This is the chassis and circuit carrier of a small two-wheeled robot; 10,000 a year. Distances run forward from the wheel axis and outward from the centre line.

- Wheel axles: 3 mm rods on the wheel axis, under the board, from 20.5 outward.
- Gear axles: 3 mm rods on top, 14.6 forward and 3.9 higher, from 17.5 outward. Both are soldered, and a beginner must get their spacing right without a jig.
- A gear 25.8 across turns on each gear axle. Its inner land starts at 34.2 and its outer face is at 37.0.
- Wheel gears start at 37.2.
- Motors lie across, 28.4 forward and 20.1 wide, each held by ties 2.5 wide at 12 and 25.7 outward.
- A cell holder over the wheel axis is held by a 4.8 strap.
- Through-hole electronics and six bump switches fill the front. The outer switches face 45 degrees outward.
- Each wheel, 51.5 outward, may be pushed up with 20 N.

The board has to align the axles as well as carry the circuit, so I use two-layer FR4, 1.6 mm thick, etched, drilled and routed. Each rod rests on the edges of a slot. A slot 2.2 wide holds the wheel axle's centre 1.02 below the board, and one 1.6 wide holds the gear axle's centre 1.27 above it. With the board's thickness that makes the 3.9 asked for. The slots are plated through, so that solder holds on the walls as well as the faces against the 20 N.

A cut-out 30.3 x 3 in each side clears the gear, and its edge at 34 stops the gear's land with 0.2 of play. Holes of 3.1, set 20.5 apart, take the motor ties close to the can. A slot 9.4 x 3 and a notch 0.6 deep in the rear edge take the strap. The front corners are cut at 45 degrees over 10.7 to seat the outer switches.

The model, in FreeCAD:

```python
"""Board. The wheel axis is at x = 0 and the centre line at y = 0; forward is -x, and left is -y.
The underside is built on z = 0, while AXLE_Z, BOARD_Z, TOP, GEAR_Z and MOTOR_Z are heights above the floor."""

import math
import FreeCAD as App
import Part
from FreeCAD import Vector

SIDES = LEFT, RIGHT = -1, 1
AXLE_D = 3
BOARD_T = 1.6
BOARD_NOSE, BOARD_TAIL, BOARD_HALF = -88, 13, 37
NOSE_CORNER = 10.7
NOTCH_HALF, NOTCH_DEPTH = 14, 5.3
CUT_FRONT, CUT_REAR, CUT_Y, CUT_R = -29, 1.3, 34, 1  # cut-out for the intermediate gear
AXLE_SLOT_W, AXLE_SLOT_Y = 2.2, 19  # wheel axle: width; inner end from the centre line
GEAR_SLOT_W, GEAR_SLOT_Y = 1.6, 16  # under the gear axle
TIE_HOLE_D, TIE_HOLE_X, TIE_YS = 3.1, 10.25, (12, 25.7)  # to either side of the motor's axis
STRAP_SLOT_X, STRAP_SLOT_L, STRAP_SLOT_W = -14.8, 9.4, 3
STRAP_NOTCH = 0.6  # in the rear edge, as wide as the slot
PITCH = 2.54
WHEEL_CENTRES, MOTOR_CENTRES = 15.1, 15.15
WHEEL_D = 39
MOTOR_FLATS = 15.1
LEVER_TIP = (5.6, 1.7)
BUMP_TIPS = (-83.2, 35.2, 45), (-90.1, 22.1, 0), (-88.3, 11.6, -30)  # x, y and outward turn of each lever's tip
SLIDE_PITCH = 3
DIP_ROWS = 7.62
AXLE_Z = WHEEL_D / 2
BOARD_Z = AXLE_Z + math.sqrt(AXLE_D**2 - AXLE_SLOT_W**2) / 2  # the axle lies in its slot from below
TOP = BOARD_Z + BOARD_T
GEAR_Z = TOP + math.sqrt(AXLE_D**2 - GEAR_SLOT_W**2) / 2  # and this one from above
GEAR_X = -math.sqrt(WHEEL_CENTRES**2 - (GEAR_Z - AXLE_Z) ** 2)
MOTOR_Z = TOP + MOTOR_FLATS / 2
MOTOR_X = GEAR_X - math.sqrt(MOTOR_CENTRES**2 - (MOTOR_Z - GEAR_Z) ** 2)


def in_line(count, pitch):
    return [((k - (count - 1) / 2) * pitch, 0) for k in range(count)]


def dual_in_line(count):
    column = [y for y, _ in in_line(count // 2, PITCH)]
    return [(-DIP_ROWS / 2, -y) for y in column] + [(DIP_ROWS / 2, y) for y in column]


PACKAGES = {
    "resistor": (0.8, [(0, 0), (PITCH, 0)]),
    "capacitor": (0.8, in_line(2, 5)),
    "small capacitor": (0.8, in_line(2, 2.5)),
    "electrolytic": (0.8, in_line(2, 2.5)),
    "DIP-28": (0.8, dual_in_line(28)),
    "DIP-14": (0.8, dual_in_line(14)),
    "TO-92": (0.75, [(-PITCH / 2, 0), (0, PITCH / 2), (PITCH / 2, 0)]),
    "DO-35": (0.8, in_line(2, 3 * PITCH)),
    "DO-41": (1.1, in_line(2, 4 * PITCH)),
    "5 mm": (0.9, in_line(2, PITCH)),
    "3 mm dual": (0.9, in_line(3, PITCH)),
    "side-looker": (0.9, in_line(2, PITCH)),
    "resonator": (1, in_line(3, 2.5)),
    "receiver": (0.9, in_line(3, PITCH)),
    "header": (1, [(0, PITCH / 2), (0, -PITCH / 2)]),
    "bump switch": (0.9, [(-2.4, 1.7), (-2.4, -1.7), (0, 2.8), (0, -2.8)]),
    "slide switch": (1.1, in_line(3, SLIDE_PITCH)),
    "wire": (0.7, [(0, 0)]),
    "test pad": (0.7, [(0, 0)]),
    "link": (0.7, in_line(2, 3)),
    "eye": (3.2, [(0, 0)]),
}
BRIDGE_X, BRIDGE_Y = -47.9, 24.3  # middle of each H-bridge
TRANSISTOR_DX, TRANSISTOR_DY, DIODE_DX, DIODE_DY, MOTOR_PAD_DX = 5, 4.5, 1.3, 5.1, 3.85
LINE_X, LINE_Y = -77.7, 7.6
ODOMETER_XS, ODOMETER_Y, ODOMETER_TOE = (-9.7, -4.6), 31.2, 30
REAR_LED_X, REAR_LED_Y = 9.1, 33.2
BATTERY_PAD_X, BATTERY_PAD_Y = -18.2, 1.9
EDGE_PAD_Y = 35.8  # 0.5 of laminate is left beyond the copper


def turned(point, turn):
    return App.Rotation(Vector(0, 0, 1), turn).multVec(Vector(*point))


def bump_place(side, tip_x, tip_y, outward):
    """The tips stand in mirror image. All six switches are the same part: body and pivot lie to the right of the post."""
    turn = 180 - side * outward
    back = turned(LEVER_TIP, turn)
    return tip_x - back.x, side * tip_y - back.y, turn


LAYOUT = {
    "U1": ("DIP-28", -66.4, 0, 180), "U2": ("receiver", -63.6, -34.6, 0), "U3": ("DIP-14", -47.1, 0, 180),
    "Y1": ("resonator", -58.3, 8.7, 90), "J7": ("header", -64.4, 25.6, 90), "SW7": ("slide switch", -63.1, 33.2, 0), "H1": ("eye", -57.1, 0, 0),
    "C1": ("electrolytic", -73.1, 26.4, 90), "C2": ("capacitor", -58.5, -31.9, 90), "C3": ("capacitor", -58.2, 25.6, 0), "C4": ("capacitor", -59, -7.9, 90),
    "C5": ("capacitor", -73.3, 14.4, 90), "C6": ("small capacitor", -73.3, 0.3, -90), "C7": ("small capacitor", -77.4, -17.3, 0), "C8": ("electrolytic", -58.8, -21.5, 90),
    "R1": ("resistor", -52.9, -11.9, 0), "R2": ("resistor", -52, -15.1, 180), "R3": ("resistor", -42.7, -11.9, 180), "R4": ("resistor", -43.8, -15.1, 0),
    "R5": ("resistor", -42.7, 11.9, 180), "R6": ("resistor", -43.8, 15.1, 0), "R7": ("resistor", -52.9, 11.9, 0), "R8": ("resistor", -52, 15.1, 180),
    "R9": ("resistor", -73.4, -3.7, -90), "R10": ("resistor", -69.7, 21, 180), "R11": ("resistor", -68.3, -20.6, 0), "R12": ("resistor", -73.4, -17.2, 90),
    "R13": ("resistor", -73.6, -21, 0), "R14": ("resistor", -73.4, -11.5, 90), "R15": ("resistor", -78.7, 14.9, 0), "R16": ("resistor", -73.4, -26, 0),
    "R17": ("resistor", -55, -33.4, 0), "R18": ("resistor", -54.9, -8, 90), "R19": ("resistor", 4, -34.6, 90), "R20": ("resistor", -66.6, 21, 0),
    "R21": ("resistor", 4, 34.6, -90), "R22": ("resistor", -59, -15.7, 90), "R23": ("resistor", -76.2, 12.2, 180), "R24": ("resistor", -65.9, -23.4, 180),
    "R25": ("resistor", -75.3, -31, -90), "R26": ("resistor", -76.5, -23.5, 90), "R27": ("resistor", -76.5, -14.3, 90), "R28": ("resistor", -76.2, 17.6, 180),
    "R29": ("resistor", -79.4, 20.2, 90), "R30": ("resistor", -79.4, 25.4, 90), "R31": ("resistor", -60.3, 22, -90), "R32": ("resistor", -79.3, -21.1, -90),
    "D9": ("DO-41", -62.5, 28.5, 180), "D10": ("5 mm", -70.5, -31.1, 0), "D11": ("5 mm", LINE_X, 0, 0), "D12": ("3 mm dual", -57.1, 19.7, 90),
    "Q9": ("5 mm", LINE_X, -LINE_Y, 90), "Q10": ("5 mm", LINE_X, LINE_Y, 90),
    "D13": ("side-looker", ODOMETER_XS[0], -ODOMETER_Y, 180 + ODOMETER_TOE), "Q11": ("side-looker", ODOMETER_XS[1], -ODOMETER_Y, 180 - ODOMETER_TOE),
    "Q12": ("side-looker", ODOMETER_XS[0], ODOMETER_Y, -ODOMETER_TOE), "D14": ("side-looker", ODOMETER_XS[1], ODOMETER_Y, ODOMETER_TOE),
    "D15": ("5 mm", REAR_LED_X, -REAR_LED_Y, 90), "D16": ("5 mm", REAR_LED_X, REAR_LED_Y, -90),
    "J1": ("wire", BATTERY_PAD_X, BATTERY_PAD_Y, 0), "J2": ("wire", BATTERY_PAD_X, -BATTERY_PAD_Y, 0), "W1": ("link", -47.6, -EDGE_PAD_Y, 0),
}
for n, (side, tip) in enumerate([(LEFT, tip) for tip in BUMP_TIPS] + [(RIGHT, tip) for tip in BUMP_TIPS[::-1]], 1):
    LAYOUT[f"SW{n}"] = ("bump switch", *bump_place(side, *tip))
for n, (side, rear) in enumerate([(LEFT, -1), (LEFT, 1), (RIGHT, 1), (RIGHT, -1)]):  # the four half bridges: PNP outside, NPN inside
    for k, outward in ((1, 1), (2, -1)):
        LAYOUT[f"Q{2 * n + k}"] = ("TO-92", BRIDGE_X + rear * TRANSISTOR_DX, side * (BRIDGE_Y + outward * TRANSISTOR_DY), 90 * rear)
        LAYOUT[f"D{2 * n + k}"] = ("DO-35", BRIDGE_X + rear * DIODE_DX, side * (BRIDGE_Y + outward * DIODE_DY), -90 * side)
    LAYOUT[f"J{n + 3}"] = ("wire", BRIDGE_X + rear * MOTOR_PAD_DX, side * BRIDGE_Y, 0)
TEST_PADS = [(-34.4, EDGE_PAD_Y), (-36.5, 34.4), (-39.4, 34.4), (-41.6, EDGE_PAD_Y), (-38.9, 1.3), (LINE_X, LINE_Y / 2)]
for n, (side, (x, y)) in enumerate([(side, pad) for side in SIDES for pad in TEST_PADS], 1):
    LAYOUT[f"TP{n}"] = ("test pad", x, side * y, 0)


def pins(ref):
    """Where a part's pins lie on the board."""
    package, x, y, turn = LAYOUT[ref]
    return [Vector(x, y, 0) + turned(pin, turn) for pin in PACKAGES[package][1]]


def board_outline():
    half = [(BOARD_NOSE, BOARD_HALF - NOSE_CORNER), (BOARD_NOSE + NOSE_CORNER, BOARD_HALF), (CUT_FRONT, BOARD_HALF), (CUT_FRONT, CUT_Y),
            (CUT_REAR, CUT_Y), (CUT_REAR, BOARD_HALF), (BOARD_TAIL, BOARD_HALF),
            (BOARD_TAIL, STRAP_SLOT_L / 2), (BOARD_TAIL - STRAP_NOTCH, STRAP_SLOT_L / 2 - STRAP_NOTCH)]
    points = [(BOARD_NOSE, NOTCH_HALF), *half, *[(x, -y) for x, y in half[::-1]], (BOARD_NOSE, -NOTCH_HALF)]
    sides = Part.makePolygon([Vector(x, y, 0) for x, y in points])
    notch = Part.Arc(Vector(BOARD_NOSE, -NOTCH_HALF, 0), Vector(BOARD_NOSE + NOTCH_DEPTH, 0, 0), Vector(BOARD_NOSE, NOTCH_HALF, 0))
    return Part.Face(Part.Wire(sides.Edges + [notch.toShape()]))


def hole(diameter, x, y):
    return Part.makeCylinder(diameter / 2, BOARD_T + 2, Vector(x, y, -1))


def slot(x, width, start, end):
    """A round-ended slot along y, from start to end overall."""
    r = width / 2
    a, b = Vector(x + r, start + r, -1), Vector(x + r, end - r, -1)
    c, d = Vector(x - r, end - r, -1), Vector(x - r, start + r, -1)
    wire = Part.Wire([
        Part.LineSegment(a, b).toShape(),
        Part.Arc(b, Vector(x, end, -1), c).toShape(),
        Part.LineSegment(c, d).toShape(),
        Part.Arc(d, Vector(x, start, -1), a).toShape(),
    ])
    return Part.Face(wire).extrude(Vector(0, 0, BOARD_T + 2))


TIE_HOLES = [(MOTOR_X + k * TIE_HOLE_X, side * y) for side in SIDES for y in TIE_YS for k in (-1, 1)]
WHEEL_SLOT = 0, AXLE_SLOT_W, AXLE_SLOT_Y, CUT_Y + CUT_R + AXLE_SLOT_W / 2
GEAR_SLOT = GEAR_X, GEAR_SLOT_W, GEAR_SLOT_Y, CUT_Y + GEAR_SLOT_W


def make_board():
    board = board_outline().extrude(Vector(0, 0, BOARD_T))
    corners = [e for e in board.Edges
               if abs(e.CenterOfMass.z - BOARD_T / 2) < 0.01 and abs(abs(e.CenterOfMass.y) - CUT_Y) < 0.01]
    board = board.makeFillet(CUT_R, corners)

    cuts = [slot(STRAP_SLOT_X, STRAP_SLOT_W, -STRAP_SLOT_L / 2, STRAP_SLOT_L / 2)]
    cuts += [hole(TIE_HOLE_D, x, y) for x, y in TIE_HOLES]
    for x, width, start, end in (WHEEL_SLOT, GEAR_SLOT):
        cuts += [slot(x, width, -end, -start), slot(x, width, start, end)]
    for ref, (package, *_) in LAYOUT.items():
        drill = PACKAGES[package][0]
        cuts += [hole(drill, pin.x, pin.y) for pin in pins(ref)]
    return board.cut(cuts)


result = make_board()
Part.show(result)
```
